We need 800 upright rods a year for the wheel suspension of an indoor robot. A carrier slides on each pair with plastic bushes, dry and without upkeep.

Heights are from the base plate.
- The rod fills the 191 between plate and deck, and an M6 screw pulls on each end, reaching up to 12 in.
- Blocks with 11.9 bores hold its lowest and highest 26. The upper block's face, at 165, has to be located by the rod.
- Bushes close to about 11.95 once pressed in.
- At rest the upper bush's flange ends at 108. Travel is 10 upward, ended by a rubber ring 2.5 thick that needs a shoulder.
- A spring with a bore of 17.3 surrounds the rod from that flange to the upper block.
- Bending: up to 4.8 N m.

A plain ground shaft would need separate collars for the ring and the block. Turned from bar, the rod has both as one 16 mm collar. It starts at 108 + 10 + 2.5 = 120.5, where the ring bears, and ends at 165, where the upper block sits. Inside the spring it leaves 0.65 all round.

I use 6061 with a 25 µm hard anodised coat, since bare aluminium would wear against the bushes. The rod is turned to 11.84 and grows to about 11.87, which leaves 0.08 in the bushes and 0.03 in the blocks.

At 11.84 the section modulus is 163 mm³, so 4.8 N m gives 29 MPa. The M6 threads are 15 deep, and their drill holes end inside the blocks, so the rod is solid where it bends.

CAD program (FreeCAD, mm):

```python
"""Guide."""

import FreeCAD as App
import Part
from FreeCAD import Vector

PLATE_Z, PLATE_T = 35, 5
PLATE_TOP = PLATE_Z + PLATE_T
DECK_Z = 231
POST_THREAD = 15
WHEEL_D = 170
AXLE_Z = WHEEL_D / 2
GUIDE_D = 12
GUIDE_COLLAR = 16
GUIDE_PLAY = 0.16
TRAVEL = 10
CARRIER_HIGH = 62
BUSH_FLANGE = (20, 1)
BLOCK = (24, 104, 26)
STOP_CORD = 2.5
SPRING_LOW, SPRING_HIGH = AXLE_Z + CARRIER_HIGH + BUSH_FLANGE[1], DECK_Z - BLOCK[2]
COLLAR_LOW = SPRING_LOW + TRAVEL + STOP_CORD
PITCH = {3: 0.5, 4: 0.7, 5: 0.8, 6: 1.0, 8: 1.25}


def turned(profile):
    """A half section in XZ from (diameter, z), revolved about Z."""
    points = [Vector(d / 2, 0, z) for d, z in profile]
    face = Part.Face(Part.makePolygon(points + points[:1]))
    return face.revolve(Vector(0, 0, 0), Vector(0, 0, 1), 360)


def tapped(d, depth):
    """A blind tapped hole downward from z = 0; the tap drill goes two pitches further."""
    core, further = round(d - PITCH[d], 1), depth + 2 * PITCH[d]
    return turned([(0, -further - 0.18 * core), (core, -further), (core, -depth), (d, -depth), (d, 0), (0, 0)])


def guide_profile():
    d, length = GUIDE_D - GUIDE_PLAY, DECK_Z - PLATE_TOP
    low, high = COLLAR_LOW - PLATE_TOP, SPRING_HIGH - PLATE_TOP
    return [(d - 1, 0), (d, 0.5), (d, low), (GUIDE_COLLAR, low), (GUIDE_COLLAR, high), (d, high), (d, length - 0.5), (d - 1, length)]


profile = guide_profile()

rod = turned([(0, 0), *profile, (0, profile[-1][1])])
hole = tapped(6, POST_THREAD)
rod = rod.cut(hole.rotated(Vector(0, 0, 0), Vector(1, 0, 0), 180))
rod = rod.cut(hole.translated(Vector(0, 0, profile[-1][1])))

result = rod
Part.show(result)
```
